- Keeps a flat cable close to the back of a robot finger just beyond a joint, so that the cable's slack bows out behind the joint and nowhere else.
- Datum: mid-width of the finger, level with the joint's axis; X across, Y to the back.
- Cable: 10 wide and 0.8 thick, centred at X −3.8, Y 12.3. It must slide lengthwise as the finger bends.
- Link plate: outer face at X −13.75, with one M1.6 thread at Y 5.5, 8 mm beyond the joint's axis.
- The finger's back is at Y 9.8.
- A snagged cable may pull outward with 5 N.
- The cable has plugs on both ends and should go in without being threaded through.
- 300 a year, indoor use.

The cable must slide but not lift, and must go in sideways. A hook open at one end does all three, so the guide is an L: a foot on the link plate and an arm over the cable.

I cut it from 1 mm 5052 sheet by laser and bend it once. The arm's underside lies at Y 13.2, half a millimetre above the cable, which leaves it free to slide. The arm ends at X 4, 2.8 mm past the cable's far edge, so the cable doesn't slip out by itself but can be tucked under.

At 4 mm wide, less the screw's hole, a 5 N pull 10.5 mm from the foot gives 52 Nmm on 0.37 mm³, or 142 MPa. 5052-H32 yields near 190. A harder snag bends the guide, which is cheap, before it tears much else.

One 1.8 mm hole takes the screw. The bend has a 1 mm inside radius.

Where the slack bows out, the cable slides round the arm's edge, and a square laser-cut one would chafe its insulation. So the two long edges of the arm's underside are rounded to 0.3 mm, with a file on the flat blank. The rounding starts 1 mm past the bend, which leaves the foot its full section at the screw's hole.

CAD program (FreeCAD, mm):

```python
"""Ribbon guide. Z runs along the finger from the screw's axis, 8 mm beyond the joint's."""

import math
import FreeCAD as App
import Part
from FreeCAD import Vector

PAD_Z = 11.75
PLATE_T = 2
SIDE = PAD_Z + PLATE_T
SHEET_T = 1
FLANGE_EDGE = 3
FLANGE_Y = 5.5
GUIDE_W = 4
GUIDE_BACK = 14.2
GUIDE_REACH = 4
GUIDE_EDGE_R = 0.3  # on the arm's underside, where the cable slides round its edge
CLEAR = {1.6: 1.8, 2: 2.2, 2.5: 2.7, 3: 3.2, 4: 4.5, 8: 8.5}

COVER_LEFT = -SIDE - SHEET_T

t = SHEET_T
ARM_START = -SIDE + 2 * t  # the rounded arm starts clear of the bend


def bend_point(radius, angle):
    """A point on the bend, around the common centre of its two arcs."""
    a = math.radians(angle)
    return Vector(COVER_LEFT + 2 * t + radius * math.cos(a), GUIDE_BACK - 2 * t + radius * math.sin(a), -GUIDE_W / 2)


p1 = Vector(COVER_LEFT, FLANGE_EDGE, -GUIDE_W / 2)
p2 = bend_point(2 * t, 180)
p3 = bend_point(2 * t, 90)
p4 = Vector(ARM_START, GUIDE_BACK, -GUIDE_W / 2)
p5 = Vector(ARM_START, GUIDE_BACK - t, -GUIDE_W / 2)
p6 = bend_point(t, 90)
p7 = bend_point(t, 180)
p8 = Vector(-SIDE, FLANGE_EDGE, -GUIDE_W / 2)
profile = Part.Wire([
    Part.LineSegment(p1, p2).toShape(),
    Part.Arc(p2, bend_point(2 * t, 135), p3).toShape(),
    Part.LineSegment(p3, p4).toShape(),
    Part.LineSegment(p4, p5).toShape(),
    Part.LineSegment(p5, p6).toShape(),
    Part.Arc(p6, bend_point(t, 135), p7).toShape(),
    Part.LineSegment(p7, p8).toShape(),
    Part.LineSegment(p8, p1).toShape(),
])
guide = Part.Face(profile).extrude(Vector(0, 0, GUIDE_W))

arm = Part.makeBox(GUIDE_REACH - ARM_START, t, GUIDE_W, Vector(ARM_START, GUIDE_BACK - t, -GUIDE_W / 2))
underside = [e for e in arm.Edges
             if abs(e.CenterOfMass.y - (GUIDE_BACK - t)) < 1e-4 and e.BoundBox.XLength > 1]
arm = arm.makeFillet(GUIDE_EDGE_R, underside)
guide = guide.fuse(arm).removeSplitter()

hole = Part.makeCylinder(CLEAR[1.6] / 2, 3 * t, Vector(COVER_LEFT - t, FLANGE_Y, 0), Vector(1, 0, 0))
guide = guide.cut(hole)

result = guide
Part.show(result)
```
